To lower a hydraulic jack, the user backs off a screw that holds a 4 mm steel ball on its 3 mm seat. Under the ball stands oil at up to 72 MPa. Design that screw, 3,000 a year.

Distances run outwards from the seat.
- The seated ball's top is at 3.3.
- The bore is 7 mm wide up to 17, then tapped M10 × 1 from 18.5 to its mouth at 32.
- A 3 mm drain to the tank leaves the bore at about 8 and must stay open.
- The seal is an O-ring, 4.5 × 1.5. It holds back tank oil only, also with the screw two turns out.
- The jack's handle serves as the key: a tube, 20 mm outside and 14 inside, with two notches 4 wide and 8 deep. They grip a hardened 3 × 20 dowel through the screw. The tube should not scrape on the housing. Below the mouth the housing's foot juts out as far as 35; its top lies 10.3 mm from the bore's axis at the mouth and slopes away from it at 15°.

Oil pushes the ball up with 72 MPa × 7.1 mm² = 0.5 kN, all of it on the screw's tip. Heat-treated 42CrMo4 keeps the ball's dent in the tip small. The screw is turned from bar.

The tip is 4 mm across and 7 long, so oil can pass round it to the drain. Behind it a 6.9 mm land carries the O-ring in a groove 2.2 mm wide. The groove ends 14 mm from the seat, and at 16 after two turns, still inside the 7 mm bore.

The thread starts behind the land and has nearly 12 mm of engagement when shut. The head, 12 mm across, fits into the handle's 14 mm bore.

The cross hole is reamed to 2.99 mm. A hardened dowel is ground to between 3.002 and 3.008 mm, so it is a press fit with 0.012 to 0.018 mm. A 2.97 mm hole would be too tight: an interference of 0.032 mm or more, over 1% of the dowel's diameter, would make the head yield.

The dowel sits 40 mm from the tip, in a head 12 mm long, which makes the screw 44 mm long. With the notches fully home, the tube ends at 36.8, beyond the foot. With an 8 mm head and the dowel at 36 mm, the tube's end would stay 0.8 mm off the mouth, but only 0.5 mm off the foot below it. The tube can drop by up to 1 mm on the 12 mm head, so it could scrape there.

CAD program (CadQuery, mm):

```python
"""Release screw. z runs outwards from its tip, which lies 3.3 mm from the seat when shut."""

import cadquery as cq

RELEASE_THREAD = 10
RELEASE_L, RELEASE_TIP, RELEASE_LAND, RELEASE_HEAD = 44, (4, 7), (6.9, 10), (12, 12)  # diameter, length
RELEASE_NECK = (8.6, 2)
RELEASE_GROOVE = (4.6, 8.5, 2.2)                    # O-ring 4.5 x 1.5
CROSS_HOLE = 2.99                                   # reamed: press fit for the hardened 3 mm dowel
CROSS_Z = 40                                        # the handle's end stays beyond the housing's foot


def half_section(*points):
    """Half the section of a round piece, from (diameter, z) points."""
    return cq.Workplane("XZ").polyline([(d / 2, z) for d, z in points]).close()


(tip, tip_l), (land, land_l), (head, head_l), (groove_d, groove_z, groove_w) = RELEASE_TIP, RELEASE_LAND, RELEASE_HEAD, RELEASE_GROOVE
neck_d, neck_w = RELEASE_NECK
start, neck = tip_l + land_l, RELEASE_L - head_l

screw = half_section(
    (0, 0), (tip, 0), (tip, tip_l), (land - 0.6, tip_l), (land, tip_l + 0.3),
    (land, groove_z), (groove_d, groove_z), (groove_d, groove_z + groove_w), (land, groove_z + groove_w),
    (land, start), (RELEASE_THREAD - 1.2, start), (RELEASE_THREAD, start + 0.6),
    (RELEASE_THREAD, neck - neck_w), (neck_d, neck - neck_w), (neck_d, neck),
    (head, neck), (head, RELEASE_L), (0, RELEASE_L),
).revolve(360, (0, 0, 0), (0, 1, 0))

cross_hole = cq.Workplane("YZ").center(0, CROSS_Z).circle(CROSS_HOLE / 2).extrude(head, both=True)

result = screw.cut(cross_hole)
```
